First gear on the motor of a small toy drive; there are two drives per toy, so 200,000 a year.

All stations are from the motor's front face. The shaft is 2 mm thick and ends at 9 mm. It has a straight knurl of 2.12 mm from 4.6 to 8.6. The motor's bearing boss stands 1.6 mm high.

The gear drives a nylon crown gear at right angles, 4 to 1. That has 36 face teeth of module 0.5 and 20 degrees, which lie between stations 6.0 and 7.1. Their roots are 3.05 mm from the shaft's axis. The crown gear's own hub begins at 12.9.

The motor runs at up to 9,400 rpm and gives 2.1 mN m when stalled, in both directions. Lubrication is a little grease at assembly. It must never slip on the shaft.

A ratio of 4 against 36 teeth makes this a 9-tooth gear of module 0.5. So few teeth would be badly undercut, and thin over the shaft. Shifting the profile outward by 0.35 of the module eases the undercut and puts the root at 1.8 mm radius, which leaves 0.8 mm of wall round the bore. The tips, at 2.875 mm, clear the crown gear's roots by 0.17 mm.

The load is light: 2.1 mN m at 2.25 mm radius is 0.9 N on a tooth. Acetal carries that, runs well against nylon, and can be moulded by the hundred thousand.

The bore is 1.98 mm. It grips the plain shaft slightly, and the 2.12 mm knurl cuts into it and carries the torque. A taper at the motor end guides it on. The gear runs from station 4 to 9, so it covers the whole knurl and the crown's teeth, and ends flush with the shaft.

CAD program (CadQuery, mm):

```python
"""Pinion. Z runs along the shaft, away from the motor. Z = 0 is station 3, so the gear's 1 to 6 are stations 4 to 9."""

import math
import cadquery as cq

MODULE = 0.5
SMALL = 9
SHIFT = 0.35
BACKLASH = 0.1
SHAFT_D = 2
PINION_X = (1, 6)
PINION_BORE = 1.98


def toward(at, radius, angle):
    return at[0] + radius * math.cos(math.radians(angle)), at[1] + radius * math.sin(math.radians(angle))


PRESSURE = math.radians(20)


def half_tooth(radius):
    """Half the angle that an involute tooth takes up at a radius."""
    involute, base = lambda a: math.tan(a) - a, MODULE * SMALL / 2 * math.cos(PRESSURE)
    thick = MODULE * (math.pi / 2 + 2 * SHIFT * math.tan(PRESSURE)) - BACKLASH / 2
    return thick / (MODULE * SMALL) + involute(PRESSURE) - involute(math.acos(min(base / radius, 1)))


def toothed(first, z0, z1):
    """A spur gear with a tooth at the angle first."""
    pitch = MODULE * (SMALL / 2 + SHIFT)
    root, tip = pitch - 1.25 * MODULE, pitch + MODULE * 0.9
    start = MODULE * SMALL / 2 * math.cos(PRESSURE)
    middle = (start + tip) / 2

    def spot(k, r, s):
        return toward((0, 0), r, first + 360 * k / SMALL + s * math.degrees(half_tooth(r)))

    profile = cq.Workplane("XY", origin=(0, 0, z0)).moveTo(*spot(0, root, -1))
    for k in range(SMALL):
        profile = (
            profile.lineTo(*spot(k, start, -1))
            .threePointArc(spot(k, middle, -1), spot(k, tip, -1))
            .lineTo(*spot(k, tip, 1))
            .threePointArc(spot(k, middle, 1), spot(k, start, 1))
            .lineTo(*spot(k, root, 1))
        )
        if k < SMALL - 1:
            profile = profile.lineTo(*spot(k + 1, root, -1))
    return profile.close().extrude(z1 - z0)


bore = (
    cq.Workplane("XZ")
    .polyline([
        (0, 0),
        (SHAFT_D / 2 + 0.25, PINION_X[0]),
        (PINION_BORE / 2, PINION_X[0] + 0.4),
        (PINION_BORE / 2, 7),
        (0, 7),
    ])
    .close()
    .revolve(360, (0, 0, 0), (0, 1, 0))
)

result = toothed(-90, *PINION_X).cut(bore)
```
